An electrical box hung on an overhead busway, 160 mm deep and 228 wide outside, needs its load end closed. The plate lies on flanges 16.5 mm wide along both sides and the back, and 4.8 mm tapping screws enter them at 36 and 122 mm from the front edge, 105.5 either side of the centre line, and at 151 mm, 59.5 either side. A fitter on a ladder must be able to open an entry for 1 inch conduit (34.9 mm hole) without a drill, yet the box leaves the factory closed. It is used indoors and dry, and 1,000 are needed a year.

The plate only closes the box and holds a conduit, so flat 1.5 mm DC01 is enough. It covers the full 160 x 228 mm end and rests on all three flanges.

Six 5.5 mm holes give the 4.8 mm screws 0.35 mm of play all round.

The entry is a 34.9 mm knockout at 80 mm from the front, on the centre line, as far from the side flanges as it can be. A slug that is only half sheared, pushed 0.6 mm inward, still hangs on 0.9 mm of the sheet all round: π x 34.9 x 0.9 = 99 mm², which at about 270 MPa in shear takes some 27 kN, and a hammer dishes the plate long before that. So the rim is sheared right through except for two opposite ties 1.5 mm wide, about 0.6 kN each, and the slug is pressed back flush into its hole, where it keeps the box shut. The ties face the side flanges. Struck at its front edge, midway between them, the slug turns about the ties, and pliers then twist it off.

A turret punch makes outline, holes and knockout in one setting with standard tools, which suits 1,000 a year. Two 4.5 mm holes hang the plate in the powder line.

The part in CadQuery (millimetres):

```python
"""Bottom plate."""

import cadquery as cq

SHEET = 1.5
M4_HOLE = 4.5
M5_HOLE = 5.5
DEPTH = 160
HALF = 114
PLATE_SCREWS = [(x, s * y) for x, y in ((36, 105.5), (122, 105.5), (151, 59.5)) for s in (-1, 1)]
PAINT_HOLES = [(136, -74), (136, 74)]
KNOCKOUT_D = (50, 34.9)
KNOCKOUT_TIE = 1.5
KNOCKOUT_SLIT = 0.1  # stands for the shear line; the real slug sits tight


def end_plate():
    return (
        cq.Workplane("XY")
        .box(DEPTH, 2 * HALF, SHEET, centered=(False, True, False))
        .pushPoints(PLATE_SCREWS)
        .circle(M5_HOLE / 2)
        .extrude(SHEET, combine="cut")
        .pushPoints(PAINT_HOLES)
        .circle(M4_HOLE / 2)
        .extrude(SHEET, combine="cut")
    )


# a knockout sheared right through, its slug pressed back flush; a bar across it leaves the two ties
result = (
    end_plate()
    .moveTo(DEPTH / 2, 0)
    .circle(KNOCKOUT_D[1] / 2)
    .circle(KNOCKOUT_D[1] / 2 - KNOCKOUT_SLIT)
    .extrude(SHEET, combine="cut")
    .moveTo(DEPTH / 2, 0)
    .rect(KNOCKOUT_TIE, KNOCKOUT_D[1] + 2 * KNOCKOUT_TIE)
    .extrude(SHEET)
)
```
